A rover's rectangular frame needs its two long sides, one left and one right. Measure along the rail from the frame's front outer corner.

- The frame is 647 mm long outside. Its front and rear beams are mild steel tubes, 35 x 35 x 1.5 mm, with ends cut at 45 degrees.
- Two more such tubes butt against the rail's inner face, centred at 205.5 and 447 mm.
- Upright M6 bolts pass right through the rail's middle at 257, 307, 402, 527.2, 555.2 and 580 mm, and are fully tightened. They hold the axle's block, an electronics case and a stop.
- The arm and its load bend each rail with up to 140 N m at the axle's bolts (257 and 307), bumps included.
- The rover works outdoors.
- Two are needed a year.

The beams settle the section: the same 35 x 35 x 1.5 mm steel tube meets them wall to wall at the mitres and welds without a step. I saw it to 612 mm on its centre line, with 45 degrees at both ends, which makes 647 mm at the outer edge.

A tightened M6 bolt would pull the thin walls together. So each bolt gets a 10 mm sleeve inside: one wall is drilled 10.2 mm to let it in, the other 6.6 mm for the bolt alone, and the sleeve stands on that second wall. The holes lie on the centre line, so the same rail turned over serves the other side.

The axle's bolts pass through the worst section. With both holes taken off, 140 N m / 1,600 mm³ = 88 MPa, against a yield of 235. Paint after welding keeps off rust.

The part in build123d (millimetres):

```python
"""Side rail, drawn as it lies on the right: x runs to the rear from the middle of its length, 323.5 mm behind the frame's front corner; y points outward, z up.

NOSE_Y, TAIL_Y, BAR_Y, BUFFER_Y and CASE_Y count from midway between the axle's two bolts, 282 mm behind that corner.
"""

import math
from build123d import *

CLEAR = {3: 3.4, 4: 4.5, 5: 5.5, 6: 6.6, 8: 9}  # ISO 273 medium
TUBE, TUBE_WALL, TUBE_R = 35, 1.5, 3
CRUSH_D = {6: 10, 8: 12}
FRAME_W = 320
NOSE_Y = -282
TAIL_Y = 365
RAIL_X, RAIL_Y = (FRAME_W - TUBE) / 2, (NOSE_Y + TAIL_Y) / 2
AXLE_BOLTS = 25
BAR_Y = 165
BAR_W = 36
BAR_LIMIT = 11  # degrees that the bar under the frame swings each way before it meets the stop
BUFFER_D = 25
BUFFER_H = 20
BUFFER_R = 1.5
BUFFER_Y = round(BAR_Y + (RAIL_X + BUFFER_D / 2 - BUFFER_R) * math.tan(math.radians(BAR_LIMIT)) + (BAR_W / 2 + BUFFER_R) / math.cos(math.radians(BAR_LIMIT)) - BUFFER_R + BUFFER_H, 1)
STOP_BOLTS = (12, 40)
CASE_Y = 238
CASE_BOLTS = [(x, y) for x in (-RAIL_X, RAIL_X) for y in (-118, 60)]
HIGH = (Align.CENTER, Align.CENTER, Align.MAX)


def polar(r, degrees):
    return r * math.cos(math.radians(degrees)), r * math.sin(math.radians(degrees))


def facing(point, way):
    """A place whose z points along way."""
    return Plane(point, z_dir=way).location


def sleeved(spots, d=6):
    """Bolt holes through a tube: the sleeve passes the upper wall and stands on the lower."""
    return [hole for x in spots for hole in ((x, CRUSH_D[d] + 0.2, 1), (x, CLEAR[d], -1))]


RAIL_BOLTS = [y - RAIL_Y for y in sorted({-AXLE_BOLTS, AXLE_BOLTS, *[BUFFER_Y + y for y in STOP_BOLTS], *[CASE_Y + y for _, y in CASE_BOLTS]})]
length = TAIL_Y - NOSE_Y - TUBE
start = 45
end = 45
holes = sleeved(RAIL_BOLTS)
side_holes = ()

with BuildPart() as tube:
    with BuildSketch(Plane.YZ):
        RectangleRounded(TUBE, TUBE, TUBE_R)
        RectangleRounded(TUBE - 2 * TUBE_WALL, TUBE - 2 * TUBE_WALL, TUBE_R - TUBE_WALL, mode=Mode.SUBTRACT)
    extrude(amount=length / 2 + TUBE, both=True)
    split(bisect_by=Plane((-length / 2, 0, 0), z_dir=(*polar(1, start), 0)))
    split(bisect_by=Plane((length / 2, 0, 0), z_dir=(*polar(-1, -end), 0)))
    for x, d, side, *y in holes:
        with Locations(facing((x, sum(y), side * TUBE / 2), (0, 0, side))):
            Cylinder(d / 2, TUBE / 2, align=HIGH, mode=Mode.SUBTRACT)
    for x, d in side_holes:
        with Locations(facing((x, TUBE / 2, 0), (0, 1, 0))):
            Cylinder(d / 2, TUBE / 2, align=HIGH, mode=Mode.SUBTRACT)

result = tube.part
```
